This part joins the lift cylinder, two air valves and the plug of a cloth pick-up head to a machine bracket; 100 are needed a year. Measure from the lift axis and the part's underside, with x toward the bracket. The bracket has M6 bolts at x 45, y ±10, and 3 mm dowels at x 38, y ±15. The cylinder stands on top with a 19 mm square cover; its M10 × 1 nose is 12 mm long and takes a 5 mm nut from below. Valves 15 × 40 mm stand at x −28 and −48, each fed at its centre through a 4 × 1.5 O-ring and held by M3 screws at (−4, −15.5) and (4, 15.5) from there. Air at 6 bar enters by an M5 fitting from −x. An M12 × 1 plug faces +y at x 24, y 20, height 17. At worst the lift pushes up with 121 N at x −100.

Milling from 6061-T6 flat bar gives the seats, ports and dowel holes in one light piece. It is 12 mm thick only under the valves, where the air runs, and 6 mm elsewhere.

One 4.2 mm drilling from the inlet passes under the first valve and ends under the second, so no far end needs a plug. The O-ring recesses are 1.15 mm deep and squeeze the 1.5 mm cord by 23%.

A channel 19.1 mm wide and 1.5 mm deep keeps the square cover from turning. Its 4.5 mm floor leaves 2.5 mm of the nose's thread beyond the nut. A lug 6 mm thick holds the plug clear above the plate.

At the bolt row, 121 N × 145 mm over (40 − 13.2) × 6²/6 = 161 mm³ gives 109 MPa, less than half of yield. Dowel holes and threads are plugged during anodising to keep their size.

The model, in build123d:

```python
"""Manifold plate. One gallery feeds both valves; two M6 bolts and two dowels hold the plate on its machine. The lug carries the plug level, clear above the plate."""

import math
from build123d import *

M3 = (3, 0.5)
M5 = (5, 0.8)
M12F = (12, 1)
BREAK, LEAD_IN = 0.4, 0.3  # chamfers on edges, and at tapped holes
BARREL_D = 19
BASE_X0, BASE_X1, BASE_W, BASE_T, BASE_R = -62, 54, 40, 6, 3
CHANNEL_W, CHANNEL_Z = BARREL_D + 0.1, 4.5  # keys the cylinder's square front cover
PAD_X, PAD_H, GALLERY_Z, FEED_D, PAD_RING_D, PAD_RING_DEPTH = -17, 12, 6, 3, 7, 1.15
LIFT_VALVE_X, GRIP_VALVE_X, MOUNT_X, MOUNT_PITCH, MOUNT_HOLE, NOSE_HOLE = -28, -48, 45, 20, 6.6, 10.1
DOWEL_X, DOWEL_PITCH, DOWEL_D = 38, 30, 3  # H7, for two ISO 2338 pins in the machine's bracket
PLUG_X, PLUG_Z, LUG_W, LUG_T, LUG_H = 24, 17, 20, 6, 27
VALVE_TAP = 6.5
PORT_TAP = 5
VALVE_SCREWS = ((-4, -15.5), (4, 15.5))
LUG_Y = BASE_W / 2 - LUG_T
GALLERY_L = LIFT_VALVE_X + FEED_D / 2 - BASE_X0
UP = (Align.CENTER, Align.CENTER, Align.MIN)


def half_section(*points):
    """The half section of a round piece about Z, from (diameter, z) corners."""
    with BuildSketch(Plane.XZ) as section:
        Polygon(*[(d / 2, z) for d, z in points], align=None)
    return section.sketch


def core(thread):
    return thread[0] - thread[1]


def drilled_depth(thread, length):
    return length + 2 * thread[1]


def tapped(thread, length, depth=None, z=0, way=-1):
    """Half section of a blind tapped hole that starts at z: lead-in, thread, core hole and drill point."""
    d, depth = thread[0], depth or drilled_depth(thread, length)
    point = core(thread) / 2 / math.tan(math.radians(70))
    corners = [(0, 0), (d + 2 * LEAD_IN, 0), (d, LEAD_IN), (d, length), (core(thread), length), (core(thread), depth), (0, depth + point)]
    return half_section(*[(across, z + way * along) for across, along in corners])


def valve_screw_places():
    return [(x + dx, dy) for x in (LIFT_VALVE_X, GRIP_VALVE_X) for dx, dy in VALVE_SCREWS]


with BuildPart() as plate:
    with BuildSketch():
        with Locations(((BASE_X0 + BASE_X1) / 2, 0)):
            RectangleRounded(BASE_X1 - BASE_X0, BASE_W, BASE_R)
    extrude(amount=PAD_H)
    with Locations((PAD_X, 0, BASE_T)):
        Box(BASE_X1 - BASE_X0, BASE_W, PAD_H, align=(Align.MIN, Align.CENTER, Align.MIN), mode=Mode.SUBTRACT)
    with Locations((0, 0, CHANNEL_Z)):
        Box(CHANNEL_W, BASE_W, BASE_T, align=UP, mode=Mode.SUBTRACT)
        CounterSinkHole(NOSE_HOLE / 2, NOSE_HOLE / 2 + BREAK, counter_sink_angle=90)
    with Locations((PLUG_X, LUG_Y + LUG_T / 2)):
        Box(LUG_W, LUG_T, LUG_H, align=UP)
    with Locations(Location((PLUG_X, BASE_W / 2, PLUG_Z), (-90, 0, 0))):
        CounterSinkHole(M12F[0] / 2, M12F[0] / 2 + BREAK, counter_sink_angle=90)
    with Locations((DOWEL_X, -DOWEL_PITCH / 2), (DOWEL_X, DOWEL_PITCH / 2)):
        Hole(DOWEL_D / 2)
    with Locations((MOUNT_X, -MOUNT_PITCH / 2), (MOUNT_X, MOUNT_PITCH / 2)):
        Hole(MOUNT_HOLE / 2)
    with Locations((LIFT_VALVE_X, 0, PAD_H), (GRIP_VALVE_X, 0, PAD_H)):
        CounterBoreHole(FEED_D / 2, PAD_RING_D / 2, PAD_RING_DEPTH, PAD_H - GALLERY_Z)
    for x, y in valve_screw_places():
        revolve(Pos(x, y) * tapped(M3, VALVE_TAP, z=PAD_H), Axis((x, y, 0), (0, 0, 1)), mode=Mode.SUBTRACT)
    inlet = Location((BASE_X0, 0, GALLERY_Z), (0, -90, 0))
    revolve(inlet * tapped(M5, PORT_TAP, GALLERY_L), Axis((0, 0, GALLERY_Z), (1, 0, 0)), mode=Mode.SUBTRACT)

result = plate.part
```
